- Closes the sloping underside at the front of a small tracked robot, and comes off for the battery and the drive motors.
- Datum: the line where the hull's flat underside turns upward. The closed surface rises forward from there at 27 degrees.
- Two side plates, inner faces 192 mm apart. Each has two 4.5 mm holes, 25 and 72 mm along the slope and 12 mm inside its outer surface.
- The floor starts 1 mm behind the datum and has 18 mm high flanges along both side plates.
- A nose wall ends 138 to 140 mm along the slope, at least 1.4 mm inside the outer surface.
- Two 37 mm motors lie across the hull, their axis 127 mm along and 24 mm inside.
- Keeps out floor dirt and extinguishing powder; carries no working load.
- 5 a year.

The plate only has to close a gap and come off often, so thin sheet is enough: 1.21 mm 5052-H32, laser-cut and bent, which needs no tooling. It is 139 mm long and ends under the nose wall.

Each side has a 19 mm flange with two clinch nuts, so M4 screws enter from outside and nothing loose falls into the hull. The nuts sit 7 mm from the flange's free edge. With 18 mm flanges, like the floor's, they would sit 6 mm from it, 0.9 mm less than M4 clinch nuts need, and pressing them in could bulge the edge. The flanges run only from 14 to 83 mm along the slope. Starting at the datum, they would lean back into the floor's flanges. Ending at 83 mm, they stay clear of the motors, whose rear edge is at about 108 mm.

Ahead of and behind the flanges the flat sheet widens to 191.2 mm, leaving 0.4 mm at each side plate. Without these wings, the bend's width would stay open as a slit. Gaps of 1.5 mm separate wings and flanges, so that the bends do not tear the sheet.

The bare sheet would not keep out the powder, whose grains are mostly finer than 0.2 mm. Besides those four gaps, it leaves slits: about 0.5 mm at the floor, 0.4 mm at the wings and 0.8 mm under the nose wall. Soft self-adhesive foam strip, 3 mm thick, is therefore stuck inside along the front and rear edges and the wings, up to the flanges' ends, so that it presses against the floor, the side plates and the nose wall and covers the four gaps. It stands out 3 mm past the rear edge, over the floor and between the floor's flanges, with its backing film left on there, and 1 mm past the wings' sides: flush with the sheet, it would touch neither the floor nor the side plates. The plate goes in rear edge first, so that the foam comes to lie on the floor, and its front is then swung up.

The model, in CadQuery:

```python
"""Bow plate. Comes off for the battery and the track motors.
Foam strip, not drawn, is stuck inside along its edges and wings against powder."""

import cadquery as cq

PAN_T = 1.21
SHEET_BEND = 2  # inside radius
HULL_IN = 96  # half the width between the side plates
PAN_FLANGE = 19  # height of this plate's flanges; leaves 7 mm from the nuts' axes to the free edge
PAN_NUT_UP = 12
BOW_SPAN = (0, 139)
BOW_FLANGE = (14, 83)
BOW_NUTS = (25, 72)
BEND_RELIEF = 1.5
SHEET_PLAY = 0.4
CLINCH = {3: (4.2, 6.3, 1.5), 4: (5.4, 7.9, 2), 5: (6.4, 8.7, 2)}  # shank, body and height of the clinch nuts

REACH = SHEET_BEND + PAN_T
PAN_HALF = HULL_IN - PAN_T - SHEET_BEND


def strip(half_width, y0, y1):
    """A flat piece of the sheet; its outer face is z = 0."""
    return (
        cq.Workplane("XY", origin=(0, y0, 0))
        .box(2 * half_width, y1 - y0, PAN_T, centered=(True, False, False))
    )


def hull_sheet(span, flange, nuts):
    """A sheet along y with a flange to each side plate; its outer face is z = 0."""
    flanges = (
        cq.Workplane("XZ", origin=(0, flange[0], 0))
        .moveTo(0, 0)
        .lineTo(PAN_HALF, 0)
        .tangentArcPoint((HULL_IN, REACH), relative=False)
        .lineTo(HULL_IN, PAN_FLANGE)
        .lineTo(HULL_IN - PAN_T, PAN_FLANGE)
        .lineTo(HULL_IN - PAN_T, REACH)
        .tangentArcPoint((PAN_HALF, PAN_T), relative=False)
        .lineTo(0, PAN_T)
        .close()
        .extrude(-(flange[1] - flange[0]))
        .mirror("YZ", union=True)
    )
    holes = (
        cq.Workplane("YZ")
        .pushPoints([(y, PAN_NUT_UP) for y in nuts])
        .circle(CLINCH[4][0] / 2)
        .extrude(HULL_IN + 1, both=True)
    )
    return strip(PAN_HALF, *span).union(flanges).cut(holes)


plate = hull_sheet(BOW_SPAN, BOW_FLANGE, BOW_NUTS)

# Before and behind its flanges the bow plate reaches out to the side plates.
for y0, y1 in ((BOW_SPAN[0], BOW_FLANGE[0] - BEND_RELIEF), (BOW_FLANGE[1] + BEND_RELIEF, BOW_SPAN[1])):
    plate = plate.union(strip(HULL_IN - SHEET_PLAY, y0, y1))

result = plate
```
